- A mark that shows at a glance that a servo drive has passed its final test.
- It goes on the drive's right side, a flat plastic face 160 mm high.
- Free area, measured back from the drive's front: from the panel joint at 20 mm to the first vent slot at 118.7 mm. It must not cover either.
- Neighbouring devices stand close by, so it should add almost no width.
- Applied by hand as the last step; stays on at 40 °C in cabinet air.
- One per drive, 10,000 a year.

Almost no width and a hand-applied mark mean a thin adhesive label. PET film 0.2 mm thick stays flat and doesn't tear while it is peeled and placed.

It is a diamond, about 40 mm wide and 57 mm high, which can't be mistaken for the usual rectangular data labels. Centred 68 mm behind the front, it spans 48 to 88 mm, with 28 mm to the joint and 31 mm to the vents, so placing by eye is good enough. The corners are rounded by 0.8 mm, because sharp tips of film lift first.

A steel-rule die cuts the outline in one stroke. The label bridges no joint, so it marks a tested drive but doesn't reveal a later opening.

CAD program (OpenSCAD, mm):

```openscad
// Inspection seal.

$fn = 96;

LABEL_T = 0.2;
SEAL_LABEL = [40, 58];
corner_r = 0.8;

wide = SEAL_LABEL[0];
high = SEAL_LABEL[1];

linear_extrude(LABEL_T)
    offset(r = corner_r)
        offset(delta = -corner_r)
            polygon([[wide / 2, 0], [0, high / 2], [-wide / 2, 0], [0, -high / 2]]);
```
